This is the side wall, towards the figure's middle, of the right foot beam: a welded box that hangs from the ankle and curves forward to the toe. Datum is the ankle's pitch axis at the beam's centreline.

The box is 324 mm wide. From 330 to 1,130 mm down, its centreline shifts 215 mm outboard. It starts 200 mm down.

Front and back skins, 8 mm thick, cover the wall's edges. The front skin's outer face is 150 mm forward, and from about 1,190 mm down curves (radius 600) towards a point 990 forward, 2,370 down. The back skin's is 135 mm behind, and from about 1,190 mm curves (inner radius 850) towards 860 forward, 2,510 down. Two 8 mm webs are welded in across the box, with their tops 215 and 1,160 mm down.

A toe drum of 220 mm sits 985 forward, 2,490 down, with an 80 mm pivot through it. The ankle gives 17.5 kN m at peak; the foot shell weighs 200 kg. Outdoors, one a year.

The box curves forward in side view and steps sideways in front view. One flat plate can do both: the side view's curve is simply cut into its outline, and the sideways step takes two folds.

I laser-cut it from 8 mm S355 and fold it about 15° one way 330 mm down and 15° back 1,130 mm down, since 215 mm over 800 mm is 15.0°. The inner fold radius is 40 mm. The wall then needs no joint of its own where the box changes direction; the nearest weld across it is the lower web's, 30 mm below the second fold.

Its long edges follow the inner faces of the skins, which lap over them and end flush with the wall's outer face. That leaves no corner for a fillet, and the program draws the edges square: before welding, both long edges must get a bevel of 4 mm at 45° on the outer face, for a seam laid from outside. The lower end is rounded to 112 mm about the toe's centre, 2 mm proud of the drum, and has the 80 mm hole for the pivot.

8 mm is ample. The closed box, 324 × 285 mm, has a section modulus of 880 cm³, so 17.5 kN m gives 20 MPa.

The part in build123d (millimetres):

```python
"""Right foot inner."""

import math
from collections import namedtuple
from build123d import *

BEND_R = 40
Fold = namedtuple("Fold", "path t r")  # a folded plate: one face as a path, the thickness to its left, the inner radius
FOOT_T, FOOT_HALF, FOOT_TOP, FOOT_Y = 8, 162, -200, (-150, 135)
FOOT_CRANK, FOOT_X, TOE, TOE_D = (-330, -1130), 215, (-985, -2490), 220
TOE_PIVOT = 80
FOOT_FRONT = Fold([(FOOT_Y[0], FOOT_TOP), (FOOT_Y[0], -1420), (-990, -2370)], FOOT_T, 600)
FOOT_BACK = Fold([(FOOT_Y[1], FOOT_TOP), (FOOT_Y[1], -1560), (-860, -2510)], -FOOT_T, 850)
FOOT_OUTER, FOOT_INNER = (Fold([(s * FOOT_HALF, FOOT_TOP), (s * FOOT_HALF, FOOT_CRANK[0]), (FOOT_X + s * FOOT_HALF, FOOT_CRANK[1]),
                                (FOOT_X + s * FOOT_HALF, TOE[1] - 200)], -s * FOOT_T, BEND_R) for s in (1, -1))


def outline(*nodes, plane=Plane.XZ):
    """A sketch through corners (x, z) and, anticlockwise, round circles (x, z, r); a negative r is a hollow."""
    nodes = [(*n, 0)[:3] for n in nodes]
    heads = [math.atan2(b[1] - a[1], b[0] - a[0]) - math.asin((b[2] - a[2]) / math.dist(a[:2], b[:2])) for a, b in zip(nodes, nodes[1:] + nodes[:1])]
    on = lambda n, head: (n[0] + n[2] * math.sin(head), n[1] - n[2] * math.cos(head))
    with BuildSketch(plane) as sketch:
        with BuildLine():
            for k, node in enumerate(nodes):
                if node[2]:
                    way = math.copysign(1, node[2])
                    sweep = way * (way * (heads[k] - heads[k - 1]) % math.tau)
                    ThreePointArc(on(node, heads[k - 1]), on(node, heads[k - 1] + sweep / 2), on(node, heads[k]))
                Line(on(node, heads[k]), on(nodes[(k + 1) % len(nodes)], heads[k]))
        make_face()
    return sketch.sketch


def backward(nodes):
    return [(n[0], n[1], -n[2]) if len(n) > 2 else n for n in reversed(nodes)]


def drill(d, spots, plane=Plane.XZ, depth=None):
    with Locations(plane), Locations(*spots):
        Hole(d / 2, depth)


def face_of(fold, share):
    """The nodes of a folded plate's given face (share 0) or of its other face (share 1)."""
    lefts = [Vector(a[1] - b[1], b[0] - a[0]).normalized() for a, b in zip(fold.path, fold.path[1:])]
    off = fold.t * share
    nodes = [tuple(Vector(fold.path[0]) + lefts[0] * off)[:2]]
    for corner, a, b in zip(fold.path[1:], lefts, lefts[1:]):
        way = math.copysign(1, a.cross(b).Z)
        r = way * (fold.r + max(way * fold.t, 0))
        nodes.append((*tuple(Vector(corner) + (a + b) * (r / (1 + a.dot(b))))[:2], r - off))
    return nodes + [tuple(Vector(fold.path[-1]) + lefts[-1] * off)[:2]]


def folded(fold, *edge):
    """A folded plate, trimmed to an outline (y, z) as seen along x."""
    extrude(outline(*face_of(fold, 0), *backward(face_of(fold, 1))), 1500, both=True)
    extrude(outline(*edge, plane=Plane.YZ), 1500, both=True, mode=Mode.INTERSECT)


def foot_side(fold):
    with BuildPart() as part:
        folded(fold, *face_of(FOOT_FRONT, 1), (*TOE, TOE_D / 2 + 2), *backward(face_of(FOOT_BACK, 1)))
        drill(TOE_PIVOT, [TOE], Plane.YZ)
    return part.part


result = mirror(foot_side(FOOT_INNER), Plane.XZ)
```
